- Holds a robot's battery pack on its base plate. Datum: the plate's top, under the pack's middle.
- Pack: 215 wide, 122 deep, 88 mm high, 4.5 kg, with 4 mm of squeezed foam on every side. It must slide out to the rear.
- A strap closes it. Its two tongues, 30 x 1.5 mm and 80 mm apart, hook in at the front, 98 mm up.
- The plate has four M4 threads, 160 x 80 mm apart.
- Cables: a 3 mm lead on each side runs forward 98 mm up, then turns inward 69 mm from the middle and 76.5 mm ahead. The pack's 6 mm lead passes over the front at 95 mm to the right, also 76.5 mm ahead. Their clips need 4.8 mm holes.
- Room: 230 mm between two spring caps, up to 91 mm high; a cover 118 mm up.
- Dry; 300 a year.

Pack and foam take 223 mm of the 230 mm between the spring caps, so the walls must be thin. Sheet steel of 1.5 mm makes the box 226 mm wide and leaves at least 2 mm on each side. A moulded box would need thicker walls, and a tool that 300 a year hardly repays.

One laser-cut blank is folded into a floor, two sides and a front wall. The rear stays open for the pack. The walls stop short of each other at the corners, so nothing has to be welded. Powder coating protects the cut edges.

The front wall has two slots of 32 x 3 mm for the strap's tongues, so the strap needs screws only at the rear, where the technician stands.

Two shelves, 44 mm wide, are folded forward out of the front wall, 107 mm up. They take the pack lead's clip on top and the thin leads' clips below. More clip holes in the sides, 98 mm up, keep the thin leads above the springs.

CAD program (CadQuery, mm):

```python
"""Battery box. Floor, two sides and a front wall, which has two slots for the lid and two shelves for the leads. The pack slides out to the rear."""

import math

import cadquery as cq

SIDES = (1, -1)  # left, right
FAR = 600
M3, M4, M5, M6 = 3, 4, 5, 6
CLEAR = {M3: 3.4, M4: 4.5, M5: 5.5, M6: 6.6}  # ISO 273, medium
CHAMFER = 0.5
BATTERY, BATTERY_Y, BOX_T, BOX_H, BOX_SCREWS = (215, 122, 88), 130, 1.5, 103, (160, 80)
PACK_SOCKET = (-95, 20)
SHELF_X, SHELF_W, SHELF_L, SHELF_H, SHELF_CLIP = 84, 44, 17, 107, 10  # two shelves are folded out of the box's front wall, for the leads' clips
FOAM_GAP = 4
BOX_W, BOX_D, LID_H = BATTERY[0] + 2 * (FOAM_GAP + BOX_T), BATTERY[1] + 2 * (FOAM_GAP + BOX_T), BATTERY[2] + 2 * (FOAM_GAP + BOX_T)
TONGUE_PITCH = 80
TONGUE_SLOT = (32, 3)
CLIP_HOLE = 4.8
WALL_CLIP_YS, WALL_CLIP_H, SHELF_CLIP_X = (150, 80), 98, 69  # the rear sensors' leads follow the battery box, above the springs


def corners(wide, deep, x=0, y=0):
    return [(x + i * wide / 2, y + j * deep / 2) for i in SIDES for j in SIDES]


def bent(plane, thick, upright_end, bend, level_end):
    """The section of a strip that is bent once along this middle line, with an inside radius of one thickness."""
    x, y = bend
    u = math.copysign(thick / 2, level_end[0] - x)
    v = math.copysign(thick / 2, upright_end[1] - y)
    return (
        plane.moveTo(x - u, upright_end[1])
        .lineTo(x - u, y + 3 * v)
        .tangentArcPoint((x + 3 * u, y - v), relative=False)
        .lineTo(level_end[0], y - v)
        .lineTo(level_end[0], y + v)
        .lineTo(x + 3 * u, y + v)
        .tangentArcPoint((x + u, y + 3 * v), relative=False)
        .lineTo(x + u, upright_end[1])
        .close()
    )


def pierce(plane, points, diameter, depth=FAR):
    """The cutter for holes through both ways from a plane."""
    return plane.pushPoints(points).circle(diameter / 2).extrude(depth, both=True)


SHELF_Y = BATTERY_Y - BOX_D / 2 - SHELF_CLIP
SHELF_CLIPS = [(s * SHELF_CLIP_X, SHELF_Y) for s in SIDES]
PACK_CLIP = (PACK_SOCKET[0], SHELF_Y)

side, front, floor, relief = (BOX_W - BOX_T) / 2, (BOX_T - BOX_D) / 2, BOX_T / 2, 3 * BOX_T

sides = (
    bent(cq.Workplane("XZ"), BOX_T, (side, BOX_H), (side, floor), (0, floor))
    .extrude(BOX_D / 2 - relief, both=True)
    .mirror("YZ", union=True)
)
front_wall = bent(cq.Workplane("YZ"), BOX_T, (front, BOX_H), (front, floor), (0, floor)).extrude(BOX_W / 2 - relief, both=True)
shelves = (
    bent(
        cq.Workplane("YZ", origin=(SHELF_X, 0, 0)),
        BOX_T,
        (front, LID_H),
        (front, SHELF_H - floor),
        (front - SHELF_L, SHELF_H - floor),
    )
    .extrude(SHELF_W / 2, both=True)
    .mirror("YZ", union=True)
)
tongue_slots = (
    cq.Workplane("XZ", origin=(0, front, LID_H - TONGUE_SLOT[1] / 2))
    .placeSketch(cq.Sketch().rarray(TONGUE_PITCH, 1, 2, 1).rect(*TONGUE_SLOT).reset().vertices().fillet(CHAMFER))
    .extrude(BOX_T, both=True)
)

box = (
    sides.union(front_wall)
    .union(shelves)
    .cut(pierce(cq.Workplane("XY", origin=(0, 0, SHELF_H)), [(x, y - BATTERY_Y) for x, y in (*SHELF_CLIPS, PACK_CLIP)], CLIP_HOLE, BOX_T))
    .cut(pierce(cq.Workplane("YZ"), [(y - BATTERY_Y, WALL_CLIP_H) for y in WALL_CLIP_YS], CLIP_HOLE))
    .cut(tongue_slots)
    .cut(pierce(cq.Workplane("XY"), corners(*BOX_SCREWS), CLEAR[M4], BOX_T))
)

result = box
```
